The power units of a robot are assembled on one carrier at the bench and lowered into its hull. 200 a year; room 330 x 560 mm. From its centre, x forward and y left, it sits on M6 floor studs at (±109, ±204). Units have 3 mm ears and M5 x 10 screws. Centres and screw spacings along x: contactor (-60, -145), 78; converter (-40, 135), 128; fuses (35, -180) and (-55, -78), 62; tilt sensor (55, 180), 58. Two busbars at (85, ±75) have screws 118 apart along y. A circuit board stands on M3 posts at x = -90, -40 and 10, y = ±35. The air is damp and the drive shakes it. No nut can be reached from below.

With no access from below, every unit must screw into the carrier itself. I make it a flat aluminium plate, 250 x 440 x 8 mm, with tapped holes. An M5 x 10 screw through a 3 mm ear reaches 7 mm into it. That is 1.4 diameters of thread, and the tip stays 1 mm above the hull's floor. The drive's shaking could work such short screws loose, so they and the board's posts go in with medium thread-locker. Thin sheet would need a pressed-in nut at each of the twenty places.

The outline and windows are laser-cut. The holes are drilled, fourteen of them tapped M5 for the units and six M3 for the board's posts. Four 6.6 mm holes, 16 mm from the edges, drop over the floor studs.

Two windows of 86 x 50 mm, under the board and the converter, take out about 0.18 kg where no screw needs the metal. The plate is left bare, since aluminium stands the damp.

The model, in build123d:

```python
"""Power panel."""

from build123d import *

RIGHT, LEFT = SIDES = (-1, 1)
CLEAR = {3: 3.4, 4: 4.5, 5: 5.5, 6: 6.6, 8: 9, 10: 11, 16: 17}  # clearance holes, by thread
STUD_M = 6
PANEL_T = 8
PANEL_M = 5
EAR = 9
POWER_PANEL = (250, 440)
STUD_INSET = 16
CONTACTOR, CONTACTOR_AT = (60, 60, 62), (-60, -145)
CONVERTER, CONVERTER_AT = (110, 70, 32), (-40, 135)
BUSBAR, BUSBAR_AT = (100, 30, 22), (85, 75)
AUX_FUSE, AUX_FUSE_AT, CHARGE_FUSE_AT = (44, 24, 20), (35, -180), (-55, -78)
TILT, TILT_AT = (40, 30, 15), (55, 180)
PANEL_WINDOW, PANEL_WINDOW_AT = (86, 50), ((-40, 0), (-40, 135))  # under the board and the converter
BOARD_AT = (-40, 0)
BOARD_HOLES = (100, 70)


def grid(length, width, x=0, y=0):
    """The four corners of a rectangle."""
    return [(x + a * length / 2, y + b * width / 2) for a in SIDES for b in SIDES]


def ears(unit, x=0, y=0):
    """The two screw holes of an electrical unit."""
    return [(x + end * (unit[0] / 2 + EAR), y) for end in SIDES]


BUSBAR_SCREWS = [(BUSBAR_AT[0], side * BUSBAR_AT[1] + x) for side in SIDES for x, _ in ears(BUSBAR)]
POWER_SCREWS = ears(CONTACTOR, *CONTACTOR_AT) + ears(CONVERTER, *CONVERTER_AT) + ears(AUX_FUSE, *AUX_FUSE_AT) + ears(AUX_FUSE, *CHARGE_FUSE_AT) + ears(TILT, *TILT_AT) + BUSBAR_SCREWS
BOARD_SCREWS = [(step * BOARD_HOLES[0] / 2, side * BOARD_HOLES[1] / 2) for step in (-1, 0, 1) for side in SIDES]


def panel_studs(panel, x=0):
    return grid(panel[0] - 2 * STUD_INSET, panel[1] - 2 * STUD_INSET, x)


def plate(size, thick, corner, holes=()):
    """Rectangular plate on z = 0; holes are pairs of a diameter and its places."""
    with BuildPart() as piece:
        with BuildSketch():
            RectangleRounded(*size[:2], corner)
            for diameter, places in holes:
                with Locations(*places):
                    Circle(diameter / 2, mode=Mode.SUBTRACT)
        extrude(amount=thick)
    return piece.part


BOARD_POSTS = [(BOARD_AT[0] + x, BOARD_AT[1] + y) for x, y in BOARD_SCREWS]

with BuildPart() as panel:
    add(plate(POWER_PANEL, PANEL_T, 8, [(CLEAR[STUD_M], panel_studs(POWER_PANEL)), (PANEL_M, POWER_SCREWS), (3, BOARD_POSTS)]))
    with BuildSketch(), Locations(*PANEL_WINDOW_AT):
        RectangleRounded(*PANEL_WINDOW, 8)
    extrude(amount=PANEL_T, mode=Mode.SUBTRACT)

result = panel.part
```
